In a humanoid serving robot, two fixed arms hold the trays. This member crosses the top of the welded frame and carries both arms and the neck. Build 200 a year.

Datum: its own centre; x to the robot's left, y rearward, z up.
- Two upright steel posts, 25 mm square, centred at x = ±75, end at z = -12.5.
- Steel shoulder plates, 6 mm thick with outer faces at x = ±140, have a 25.3 mm square opening, turned so that each plate leans back 10° when the opening sits square.
- A 20 mm square neck post stands on top at x = 0; its inside must be vented for welding.
- A thin three-wire lead arrives from the front at x = 35 and must reach the left arm unseen.
- Worst load at one arm: 210 N m about x, and 400 N down at 250 mm from the centre.

Twist dominates, and a closed tube resists twist best for its weight. Square tube of 25 x 2 mm also matches the posts and fills the plates' square openings, which then set the lean roughly. Their 0.3 mm of play still lets each plate turn about 0.9° either way, or 6 mm at the wrists 380 mm ahead, so the welding fixture must hold both plates at 10°.

In the overhang beyond a post, 210 N m makes a shear of 210,000/(2 x 529 x 2) = 99 MPa. The 400 N acts 175 mm outside the post and adds 54 MPa of bending. Together that is about 180 MPa, against 355 MPa for S355.

The tube is sawn to 278 mm, so each end stops 1 mm inside its plate's outer face and leaves room for a weld. The lead enters by a 12 mm hole in the front wall at x = 35 and runs inside to the arm; the hole lies between the posts, away from the loaded overhang. A 5.5 mm hole on top vents the neck post.

The part in CadQuery (millimetres):

```python
"""Shoulder beam."""

import cadquery as cq

CLEAR = {3: 3.4, 4: 4.5, 5: 5.5, 6: 6.6, 8: 9}  # ISO 273 medium clearance holes
POST = 25
POST_WALL = 2
SHOULDER_PLATE_X = 140
BEAM_L, BEAM_LEAD_X, BEAM_LEAD_D = 2 * SHOULDER_PLATE_X - 2, 35, 12


def square_bar(size, radius):
    return cq.Workplane("YZ").rect(size, size).extrude(BEAM_L / 2, both=True).edges("|X").fillet(radius)


beam = square_bar(POST, POST_WALL + 1).cut(square_bar(POST - 2 * POST_WALL, 1))
beam = beam.cut(
    cq.Workplane("XZ").center(BEAM_LEAD_X, 0).circle(BEAM_LEAD_D / 2).extrude(POST)
)  # for the hand sensor's lead
beam = beam.cut(cq.Workplane("XY").circle(CLEAR[5] / 2).extrude(POST))  # vents the neck post

result = beam
```
